This is the front of a 163 g toy robot's lower body: feet, shins, knees and belly. It closes the body and shuts the moving parts in. Coordinates in mm: x from the centre plane, y rearward, z up from the floor.

- Meets the back shell, and above z 47.5 the cockpit frame, at the plane y = -10.5. Two 2.3 mm pegs on the frame locate it at x ±24.2, z 62; they reach y = -13.2.
- Four 2 mm tapping screws enter from the front at x ±12.7, z 4.7 and x ±15.5, z 34.8, into frame bosses that end at y = -16.9.
- Closes the bearings of two 4 mm lever hubs on the axis y -10.5, z 33.5, at x ±20.8 to ±22.1 and at their outer ends, which are 3.8 mm thick and reach x ±32.8. At rest the levers lean on this piece at x ±27, y -13.5, z 17 to 21.
- Clears 10 mm wheels centred at y -14.7, z 5, spanning x ±21.5 to ±32.5.
- Lets a chest plate 15 mm wide (11 mm below z 39) rock on a 2.4 mm shaft, 16.4 mm long, at y -21.5, z 34.5. At rest the plate's flanges lean on the inside of the belly, y -22.8, at x ±7.8 to ±9, z 55.8 to 59.6, and the launcher's latch does at x ±8.1 to ±9.5, z 60.6 to 61.8.
- Holds armour by 2 mm screws from behind at x ±13.4, z 55, into the armour's 4.2 mm bosses, which end at y = -17.4, and by its 1.9 mm pegs at x ±18, z 59.5.
- Survives an 850 mm drop indoors.
- 100,000 a year.

Everything this shell holds can be reached from the plane y = -10.5, so legs and belly become one ABS moulding that opens rearward, with 1° of draft on its walls from that seam and 0.6° on ribs and screw wells. One piece also leaves no joint at the hips to break in a drop.

Walls are 1.4 mm. The knees get 2.6 mm because a 1.4 mm deep pocket is sunk into them, which leaves 1.2 mm.

The screw heads sit in wells with their floor at y = -18.1. That leaves 1.2 mm under the head, down to the frame's bosses. Each lever hub is shut in by a flat-ended rib that stops 0.1 mm in front of its inner end, and by a half bore in the shell's side at its outer end, so the levers are laid in first and the shell completes the bearing. A further rib behind each shin stops the lever at rest.

The sole is open from x 20.8 to 33.3 at the seam and narrows a little forward with the draft, which leaves at least 0.5 mm beside the wheels. The chest window leaves at least 0.3 mm a side. Its sides cut the belt over up to 9 mm, where they would drag in the mould without draft, so they open by 1° toward the front, which adds up to 0.16 mm a side.

The model, in FreeCAD:

```python
"""Body front. Toes, shins, knees, pelvis and belly in one shell."""

import math
import FreeCAD as App
import Part
from FreeCAD import Vector


def rect(u0, u1, v0, v1):
    return [(u0, v0), (u1, v0), (u1, v1), (u0, v1)]


def across(*half):
    """A symmetric outline from its left half."""
    return [*half, *((-u, v) for u, v in reversed(half) if u)]


def octagon(u0, u1, v0, v1, corner):
    return [(u0 + corner, v0), (u1 - corner, v0), (u1, v0 + corner), (u1, v1 - corner), (u1 - corner, v1), (u0 + corner, v1), (u0, v1 - corner), (u0, v0 + corner)]


WALL, RIB, DRAFT, FINE_DRAFT = 1.4, 1.2, 1.0, 0.6
TAPER, FINE_TAPER = math.tan(math.radians(DRAFT)), math.tan(math.radians(FINE_DRAFT))
SCREW_HOLE = 2.3
HEAD_ROOM = 4.2
BOSS = 4.2
WELL = 6.6
PLAY = 0.2
SOLE = 0.8
HIP_TOP = 47.0
SHOULDER_TOP = 74.3
LEG_SEAM = -10.5
BACK_Y = 30.0
TORSO_HALF = 22.8
TRUNK_PLAN = across((TORSO_HALF, -19.8), (TORSO_HALF, 29), (21.8, BACK_Y))
TRUNK = dict(plan=TRUNK_PLAN, front=rect(-30, 30, SOLE, HIP_TOP))
THIGH = dict(edge=0.6, front=[(19.2, 25), (33.6, 25), (33.2, 38.5), (29.5, 44.5), (24.5, HIP_TOP), (19.2, HIP_TOP)],
             side=[(-22.5, 25), (5.5, 25), (4, 39), (-1, HIP_TOP), (-18, HIP_TOP), (-23, 43.5)],
             plan=[(19.2, -21.5), (21, -24), (30, -23), (33.6, -17), (33.6, 2.5), (31, 5.5), (19.2, 5.5)])
KNEE = dict(edge=0.4, z=[(29.2, [(19.6, -22), (21.8, -23.8), (30.2, -23), (32.4, -20), (32.4, -8), (19.6, -8)]),
                         (32.7, [(19, -24), (21, -28), (30, -27.2), (32.4, -21.5), (32.4, -8), (19, -8)]),
                         (43.6, [(19, -22), (21, -25.4), (29.2, -24.7), (31, -20.5), (31, -8), (19, -8)]),
                         (45.4, [(20, -20.5), (21.5, -23), (28, -22.4), (29, -20), (29, -8), (20, -8)])])
KNEE_POCKET, KNEE_WALL = [(22.3, 34), (28.6, 34), (28.2, 41), (22.3, 41)], 2.6
KNEE_BROW = dict(edge=0.3, front=rect(21.6, 28.8, 41, 44.2), side=[(-26.5, 41), (-24.4, 44.2), (-23, 44.2), (-23, 41)], plan=[(21, -26.8), (30, -26), (30, -23), (21, -23)])
THIGH_PLATE = dict(edge=0.3, side=[(-21, 40), (-19.5, 34.5), (-14.5, 30.4), (-4.5, 30.4), (-1, 36.5), (-4, 42), (-17, 42)], front=[(32, 28), (34.5, 28), (34.1, 38), (31, 44), (30.4, 44)],
                   plan=[(28, -21.5), (32.4, -21.5), (34.5, -17), (34.5, 2), (28, 2)])
SHIN = dict(edge=0.4, z=[(4, [(19.5, -19), (22.8, -23.8), (31, -22.6), (34.5, -17), (34.5, 4), (19.5, 4)]),
                         (32, [(19.5, -19), (21.8, -24), (29.8, -22.8), (32.9, -17), (32.9, 4), (19.5, 4)])])
SHIN_GUARD = dict(edge=0.3, z=[(12, [(18.8, -19), (21.8, -24.8), (31.6, -23.6), (33.9, -17.4)]), (31.4, [(18.6, -19), (21, -25.5), (30.4, -24.5), (32.7, -17.4)])])
SHIN_PANEL = [(23.1, 19.5), (29, 19.5), (28.4, 28.2), (27.6, 29), (22.8, 29)]
CALF_Y = 16.5
CALF = dict(edge=0.7, front=[(18, SOLE), (35, SOLE), (35, 20), (32.5, 29.5), (18, 29.5)],
            side=[(-17, SOLE), (14.5, SOLE), (CALF_Y, 2.5), (CALF_Y, 19), (15, 24), (12, 27.5), (8, 29.5), (-17, 29.5)])
ANKLE = dict(edge=0.4, side=[(-20.3, 10.4), (-17, 6), (6, 6), (8.5, 10), (6, 19), (-4, 26.5), (-14, 26.5), (-20.3, 22.5)],
             plan=[(28, -20.3), (36, -20.3), (37.3, -16), (37.3, 5), (35, 8.5), (28, 8.5)], front=[(28, 6), (36, 6), (37.3, 7.6), (37.3, 21), (34.5, 26.5), (28, 26.5)])
INNER_ANKLE = dict(edge=0.3, front=[(17.2, 9), (21, 8), (21, 23), (17.2, 20)], side=rect(-21.8, -19, 0, 30))
ANKLE_POCKET, INNER_ANKLE_POCKET = rect(35, 36.8, 11.4, 14.6), rect(17.8, 19.1, 10.6, 13.6)
FOOT_PLAN = [(17.2, -20), (19.6, -29.6), (22, -34), (26, -37), (31, -36.3), (34.8, -34.2), (38, -28.6), (40.8, -10.3), (39.8, -7.5), (17.2, -7.5)]
FOOT = dict(edge=0.4, z=[(SOLE, FOOT_PLAN), (2, FOOT_PLAN), (6.7, [(19, -20), (21.2, -28.8), (23.2, -32.2), (26.4, -34.6), (30.4, -34), (33.2, -32.4), (35.8, -27.6), (38.4, -10.3), (37.4, -7.5), (19, -7.5)])])
INSTEP = dict(edge=0.3, z=[(3, [(19.3, -20), (23.3, -29.5), (27, -32), (32.5, -30.5), (35.5, -25), (37.6, -8), (19.3, -8)]),
                           (16.5, [(20.3, -20), (22.3, -23), (24, -24), (30, -22.8), (32, -21), (33.8, -8), (20.3, -8)])])
FLAP = dict(edge=0.35, front=[(25.8, 7.6), (31, 7.6), (32, 10), (30.4, 17.3), (22.6, 17.3), (23.8, 10)],
            z=[(7, [(22, -32.8), (33, -30.6), (33, -25), (22, -26)]), (17.3, [(22, -25.8), (33, -23.6), (33, -21.8), (22, -22.8)])])
FLAP_NOTCH = [(25.8, 13.8), (28, 13.8), (27.8, 18), (25.2, 18)]
BELT = dict(edge=0.35, z=[(20.8, across((5.4, -28.9), (12.8, -23.6), (13.5, -19), (13.5, -8))), (27.3, across((5.4, -29.3), (14.7, -24), (15.5, -19), (15.5, -8))),
                          (30.3, across((5, -26.5), (14, -23), (15, -19), (15, -8)))])
PELVIS = dict(edge=0.3, z=[(3, across((5.6, -27.2), (9, -23), (9.2, -19), (9.2, -8))), (26, across((5.8, -28), (12, -22.8), (12.9, -19), (12.9, -8)))])
PELVIS_PLATE = dict(edge=0.4, plan=across((4.4, -28.7), (5.8, -27.6), (5.8, -26.5)), front=across((4.2, 3.6), (5.6, 5), (5.6, 17.6), (4.2, 19.2)))
PELVIS_STRAPS = [dict(edge=0.3, plan=[(5, -28.5), (reach, -23.4), (reach + 0.2, -19.2), (5, -19.2)], front=rect(0, 20, z, z + 3.2)) for z, reach in ((8, 10.7), (15.4, 11.8))]
BUCKLE_NOTCH, PELVIS_NOTCH = across((4.2, 20.2), (3.2, 22.8)), [(2.8, 3), (6, 3), (6, 6.4), (3.6, 6.4)]
BELLY = dict(z=[(36, across((10, -19.4), (20.6, -17.4), (22.5, -14), (22.5, 0))), (52, across((10, -24.2), (20.6, -18.6), (22.5, -14), (22.5, 0))),
                (80, across((10, -24.2), (20.6, -18.6), (22.5, -14), (22.5, 0)))])
COCKPIT_RIM = [(-40, 53.6), (-10.5, 69.8), (1.5, SHOULDER_TOP), (1.5, 95), (-40, 95)]
FRONT_SCREWS, FRONT_SCREW_FLOOR = [(12.7, 4.7), (15.5, 34.8)], -18.1
SCREW_HOOD = dict(edge=0.5, front=[(21, 30.8), (21, 39), *((15.5 - 4.2 * math.sin(k * math.pi / 6), 34.9 + 4.1 * math.cos(k * math.pi / 6)) for k in range(7))], side=rect(-22.7, -19, 0, 50))
LOW_SCREW_HOOD = dict(edge=0.4, front=[(10.6, 1.1), (19, 1.1), (19, 8.6), (11.2, 8.6), (9.4, 6.8), (9.4, 2.4)], side=rect(-21, -19, 0, 50))
EAR_PEG, EAR_PEG_D = (24.2, 62.0), 2.4
CHEST_SCREW, CHEST_PEG, CHEST_BOSS_END = (13.4, 55.0), (18.0, 59.5), -17.4
PLATE_PIVOT = (-21.5, 34.5)
LEVER_PIVOT = (LEG_SEAM, 33.5)
LEVER_HUB = 4.0
BEARING_X = (20.75, 22.15)


def spot(axis, u, v, level):
    return {"x": (level, u, v), "y": (u, level, v), "z": (u, v, level)}[axis]


def dot(a, b):
    return sum(p * q for p, q in zip(a, b))


def face_of(loop):
    return Part.Face(Part.makePolygon([Vector(*p) for p in [*loop, loop[0]]]))


def outward(solid):
    """The solid with its faces turned outward."""
    if solid.Volume < 0:
        solid.reverse()
    return solid


def solid_of(loops):
    skin = Part.makeCompound([face_of(loop) for loop in loops])
    skin.sewShape()
    return outward(Part.makeSolid(skin))


def facets(planes):
    """The outline of each face of the convex body that the planes (normal, distance) bound."""
    found = []
    for normal, distance in planes:
        z_dir = Vector(*normal)
        x_dir = z_dir.cross(Vector(0, 0, 1) if abs(z_dir.z) < 0.9 else Vector(1, 0, 0)).normalize()
        y_dir = z_dir.cross(x_dir)
        loop = [tuple(z_dir * distance + x_dir * u + y_dir * v) for u, v in rect(-400, 400, -400, 400)]
        for other, limit in planes:
            gaps, kept = [dot(p, other) - limit for p in loop], []
            for p, q, g, h in zip(loop, loop[1:] + loop[:1], gaps, gaps[1:] + gaps[:1]):
                kept += [p] * (g < 1e-7)
                if min(g, h) < -1e-7 and max(g, h) > 1e-7:
                    kept.append(tuple(a + (b - a) * g / (g - h) for a, b in zip(p, q)))
            loop = kept
        loop = [p for p, q in zip(loop, loop[1:] + loop[:1]) if math.dist(p, q) > 1e-5]
        if len(loop) > 2 and not any(dot(normal, n) > 1 - 1e-10 for n, _, _ in found):
            found.append((normal, distance, loop))
    return found


def block(form, wall=0.0, pull="y", parting=None):
    """A faceted body: what its front, side and plan outlines and its sections along x, y or z have in common.
    Its edges are broken by form["edge"], and it is drafted both ways from the parting. With wall: the room inside."""
    stacks = [(axis, [(0, form[view]), (1, form[view])]) for view, axis in (("side", "x"), ("front", "y"), ("plan", "z")) if view in form]
    planes = []
    for axis, rows in stacks + [(axis, form[axis]) for axis in "xyz" if axis in form]:
        for (a, low), (b, high) in zip(rows, rows[1:]):
            middle = Vector(*spot(axis, *(sum(c) / len(low) for c in zip(*low)), a))
            for k in range(len(low)):
                p, q, r, s = (Vector(*spot(axis, *line[i], level)) for line, level in ((low, a), (high, b)) for i in (k - 1, k))
                normal = (q - p + s - r).cross(r + s - p - q).normalize()
                normal = normal * math.copysign(1, normal.dot(p - middle))
                planes.append((tuple(normal), normal.dot(p + q + r + s) / 4))
    planes += [(spot(axis, 0, 0, way), way * form[axis][end][0]) for axis in "xyz" if axis in form for way, end in ((-1, 0), (1, -1))]
    if "edge" in form and not wall:
        faces = facets(planes)
        for k, (n, d, loop) in enumerate(faces):
            for m, e, _ in faces[:k]:
                if dot(n, m) < 0.85 and sum(abs(dot(p, m) - e) < 1e-5 for p in loop) > 1:
                    mitre = Vector(*n) + Vector(*m)
                    length = mitre.Length
                    planes.append((tuple(mitre * (1 / length)), (d + e) / length - form["edge"] * math.sqrt((1 - dot(n, m)) / 2)))
    k, drafted = "xyz".index(pull), []
    for normal, distance in planes:
        if parting is None or abs(normal[k]) > TAPER:
            drafted.append((normal, distance - wall))
            continue
        for way in (-1, 1):
            lean = Vector(*[way * TAPER if i == k else c for i, c in enumerate(normal)])
            length = lean.Length
            drafted.append((tuple(lean * (1 / length)), (distance - wall + (way * TAPER - normal[k]) * parting) / length))
    return solid_of([loop for _, _, loop in facets(drafted)])


def inset(outline, by):
    """The outline with every side moved inward."""
    turn = math.copysign(1, sum(p[0] * q[1] - p[1] * q[0] for p, q in zip(outline, outline[1:] + outline[:1])))
    inward = [(turn * (p[1] - q[1]) / math.dist(p, q), turn * (q[0] - p[0]) / math.dist(p, q)) for p, q in zip(outline, outline[1:] + outline[:1])]
    return [tuple(c + by * (a + b) / (1 + dot(n, m)) for c, a, b in zip(p, n, m)) for p, n, m in zip(outline, inward[-1:] + inward, inward)]


def tiers(axis, outline, rows):
    """An outline raised along the axis through rows of (level, inset)."""
    rings = [[spot(axis, *p, level) for p in inset(outline, by)] for level, by in rows]
    return solid_of([rings[0], rings[-1], *([a[k - 1], a[k], b[k], b[k - 1]] for a, b in zip(rings, rings[1:]) for k in range(len(a)))])


def prism(axis, outline, root, tip, draft=FINE_DRAFT):
    """A rib, pad or pocket: the outline at its root, narrowing by the draft toward its tip."""
    return tiers(axis, outline, [(root, 0), (tip, abs(tip - root) * math.tan(math.radians(draft)))])


def slab(x0, x1, y0, y1, z0, z1):
    return prism("z", rect(x0, x1, y0, y1), z0, z1, 0)


def turned(axis, at, rows):
    """A round body about the axis through rows of (level, diameter)."""
    outline = [spot(axis, at[0], at[1] + d / 2, level) for level, d in [(rows[0][0], 0), *rows, (rows[-1][0], 0)]]
    return outward(face_of(outline).revolve(Vector(*spot(axis, *at, 0)), Vector(*spot(axis, 0, 0, 1)), 360))


def peg(axis, at, d, root, tip, draft=FINE_DRAFT):
    """A boss, pin or cored hole: d at its root, narrowing by the draft toward its tip."""
    return turned(axis, at, [(root, d), (tip, d - 2 * abs(tip - root) * math.tan(math.radians(draft)))])


def socket(axis, at, mouth, end, d):
    """A straight seat for a pin, with a lead-in."""
    return turned(axis, at, [(mouth, d + 0.5), (mouth + math.copysign(0.3, end - mouth), d), (end, d)])


def well(axis, at, mouth, floor, end, d=HEAD_ROOM, hole=SCREW_HOLE):
    """A counterbore for a screw's head or for the armour's boss, with the screw's clearance hole."""
    return turned(axis, at, [(mouth, d + 2 * abs(floor - mouth) * FINE_TAPER), (floor, d), (floor, hole), (end, hole)])


def both(*bodies):
    """The bodies and their mirror images on the right side."""
    return [*bodies, *(body.mirror(Vector(0, 0, 0), Vector(1, 0, 0)) for body in bodies)]


def panel(axis, outline, start, end, form, depth, **draft):
    """A shallow recess that follows a block's face."""
    return prism(axis, outline, start, end, 0).cut(block(form, **draft).translated(Vector(*spot(axis, 0, 0, math.copysign(depth, end - start)))))


LEGS = dict(parting=LEG_SEAM)
BACK_HALF = slab(-60, 60, LEG_SEAM, 60, -5, 100)


def leg_front(wall=0.0):
    """The hollow blocks of the front shell."""
    left = [block(form, wall, **LEGS) for form in (THIGH, SHIN, CALF, ANKLE, FOOT, INSTEP)] + [block(KNEE, wall and wall + KNEE_WALL - WALL, **LEGS)]
    blocks = [*both(*left), *(block(form, wall, **LEGS) for form in (TRUNK, BELT, PELVIS, BELLY))]
    return blocks[0].multiFuse(blocks[1:]).removeSplitter()


def ear_holes():
    return both(socket("y", EAR_PEG, LEG_SEAM, -13.8, EAR_PEG_D))


def wheel_opening():
    return block(dict(plan=rect(20.8, 33.3, -20.6, 1.4), front=rect(0, 40, -1, 3.3)), **LEGS)


def lever_bearing(root, tip, below=3.4, above=3.8):
    """A rib that takes the inner end of a kick lever's hub."""
    return prism("y", inset(rect(*BEARING_X, LEVER_PIVOT[1] - below, LEVER_PIVOT[1] + above), -abs(root - tip) * FINE_TAPER), root, tip)


def lever_bore():
    return turned("x", LEVER_PIVOT, [(20, LEVER_HUB + PLAY), (36, LEVER_HUB + PLAY)])


def plate_opening():
    """The chest window, which opens by the draft toward the front, and the seats of the plate's shaft."""
    return [prism("y", inset(across((5.8, 28.6), (5.8, 39), (7.8, 39), (7.8, 80)), -22 * TAPER), -40, -18, DRAFT),
            prism("x", [(-12, PLATE_PIVOT[1] - 1.35), (-12, PLATE_PIVOT[1] + 1.35), (PLATE_PIVOT[0] - 1.3, PLATE_PIVOT[1] + 1.3), (PLATE_PIVOT[0] - 1.3, PLATE_PIVOT[1] - 1.3)], -8.4, 8.4, 0)]


def front_wells():
    """What is sunk into the front shell from the front."""
    wells = [well("y", at, -26, FRONT_SCREW_FLOOR, -15) for at in FRONT_SCREWS]
    return [*both(*wells, well("y", CHEST_SCREW, -26, CHEST_BOSS_END, -15, BOSS + 0.3)), prism("y", BUCKLE_NOTCH, -30, -28.3, 0)]


part = leg_front()
flap = block(FLAP, **LEGS).cut(prism("y", FLAP_NOTCH, -35, -20, 0))
part = part.multiFuse(both(flap, *(block(form, **LEGS) for form in (KNEE_BROW, SHIN_GUARD, THIGH_PLATE, INNER_ANKLE, SCREW_HOOD, LOW_SCREW_HOOD, *PELVIS_STRAPS)))).removeSplitter()
part = part.fuse(block(PELVIS_PLATE, **LEGS).cut(both(prism("y", PELVIS_NOTCH, -30, -27.9, 0)))).removeSplitter()
part = part.multiFuse(both(peg("y", EAR_PEG, 6.6, LEG_SEAM, -15), prism("y", octagon(5, 9.8, 31.6, 37.4, 1.6), -18.6, -24.2, DRAFT))).removeSplitter()
part = part.cut(leg_front(WALL))
part = part.cut([BACK_HALF, prism("x", COCKPIT_RIM, -40, 40, 0), *both(wheel_opening())]).removeSplitter()
# Screw wells, lever bearings and the levers' rest stops
inside = [peg("y", at, WELL, -20.5, FRONT_SCREW_FLOOR + RIB) for at in FRONT_SCREWS] + [peg("y", CHEST_SCREW, WELL + 0.4, -24, CHEST_BOSS_END + RIB)]
inside += [lever_bearing(-27, LEG_SEAM - (LEVER_HUB + PLAY) / 2, 1.9, 1.9), prism("y", rect(26.3, 27.7, 17, 21), -24, LEG_SEAM - 3.05)]
room = leg_front(WALL / 2)
part = part.multiFuse([body.common(room) for body in both(*inside)]).removeSplitter()
part = part.cut([*plate_opening(), *front_wells(), *ear_holes(), *both(lever_bore(), peg("y", CHEST_PEG, 2, -24, -17, 0))])
# Panels
part = part.cut(both(panel("y", KNEE_POCKET, -30, -22, KNEE, 1.4, **LEGS), panel("y", SHIN_PANEL, -26, -21, SHIN_GUARD, 1.1, **LEGS)))
part = part.cut(both(panel("y", ANKLE_POCKET, -22, -17.5, ANKLE, 0.6, **LEGS), prism("y", INNER_ANKLE_POCKET, -23, -20.8)))

result = part.removeSplitter()
Part.show(result)
```
